When a car door shuts, an 8 mm steel striker bar runs into a channel in the latch's nylon body. Something at the channel's end has to brake it and then keep it from rattling.

- Datum: the latched bar's axis, y onward in its direction of travel.
- Pocket: 8.6 mm wide at y = 1.6, widening to 12 mm at its back wall, y = 10.5. It is 14.7 mm deep along the bar, and the latch's catch sweeps across its open end. The body's moulding draft brings each wall in by 0.1 mm at the open end and 0.3 mm at the bottom, which narrows the pocket.
- A slam carries the bar 3 mm past its latched place, where steel stops it.
- Nothing but the pocket may hold the part, and it is pushed in from the open end.
- Wet, dusty, 100,000 closings. The floor that the catch sweeps over, round the pocket's open end, is greased.
- Quantity: 200,000 a year.

A foam with fine cells does both jobs: microcellular polyurethane of about 0.5 g/cm³. Its polyether base stands water. It also stands grease, while EPDM swells in mineral oil. It is cast to the pocket's dovetail, so the bar's push and the narrower neck keep it in. Towards the open end only its grip holds it: the pocket's draft makes it a press fit, 0.1 to 0.3 mm tight on each side.

The face towards the bar is a vee with flanks at 30 degrees. The latched bar presses at least 0.5 mm into each flank, which holds it sideways as well as lengthwise. A flat face would brake it but let it rattle across the channel. The vee's bottom has a 2 mm radius.

At the end of a slam 3.2 to 3.4 mm is left behind the bar for 6.8 mm of foam, so it has to be squeezed to about half. The part is 14.2 mm long, which leaves its end 0.5 mm below the pocket's rim, clear of the catch as long as the foam does not bulge that far.

Solid rubber would. The part's section is 81 mm², the pocket has only about 50 mm² left round the bar at the end of a slam, and solid rubber keeps its volume: the 31 mm² too much would bulge out of the open end into the catch's path, or stop the bar short. The foam gives up that 38% from its cells. Solid polyurethane weighs about 1.15 g/cm³, so 57% of the foam is gas, and at the end of the slam, at 0.5 / 0.62 = 0.81 g/cm³, about 30% still is.

The part in FreeCAD (millimetres):

```python
"""Bumper, cast in microcellular polyurethane of about 0.5 g/cm³. The latched bar's axis is at x = 13, y = 0 and runs along z; the pocket's open end is at z = -10.8 (FLOOR), its bottom at z = -25.5 (CHANNEL_Z)."""

import FreeCAD as App
import Part
from FreeCAD import Vector
from math import cos, radians, tan

FLOOR = -10.8
STRIKER_X = 13
STRIKER_D = 8
SLOT_W = 12
SLOT_L, SLOT_R = STRIKER_X - SLOT_W / 2, STRIKER_X + SLOT_W / 2
CHANNEL_Z = -25.5
THROAT = STRIKER_D / 2 + 0.3  # half the width of the pocket's neck before draft: the bar's radius and 0.3 mm, of which the draft leaves 0.2 mm at the open end and almost none at the bottom
SQUEEZE, VEE, BUMPER_BACK = 0.5, 30, 10.5  # the shut door squeezes the striker into the bumper's vee, which keeps it from rattling
VEE_Y = (STRIKER_D / 2 - SQUEEZE) / cos(radians(VEE))
LIP_Y = VEE_Y - THROAT * tan(radians(VEE))
DOVETAIL = [(STRIKER_X + THROAT, LIP_Y), (SLOT_R, BUMPER_BACK), (SLOT_L, BUMPER_BACK), (STRIKER_X - THROAT, LIP_Y)]
BUMPER = [(STRIKER_X, VEE_Y), *DOVETAIL]


def edges_at(shape, corners):
    """The edges along z that stand on the given (x, y) corners."""
    return [
        e
        for e in shape.Edges
        if any(all(abs(v.X - x) < 1e-5 and abs(v.Y - y) < 1e-5 for v in e.Vertexes) for x, y in corners)
    ]


outline = Part.makePolygon([Vector(x, y, CHANNEL_Z) for x, y in BUMPER + BUMPER[:1]])
bumper = Part.Face(outline).extrude(Vector(0, 0, FLOOR - 0.5 - CHANNEL_Z))
bumper = bumper.makeFillet(2, edges_at(bumper, BUMPER[:1]))
bumper = bumper.makeFillet(0.5, edges_at(bumper, [DOVETAIL[0], DOVETAIL[3]]))
bumper = bumper.makeFillet(0.8, edges_at(bumper, DOVETAIL[1:3]))

result = bumper
Part.show(result)
```
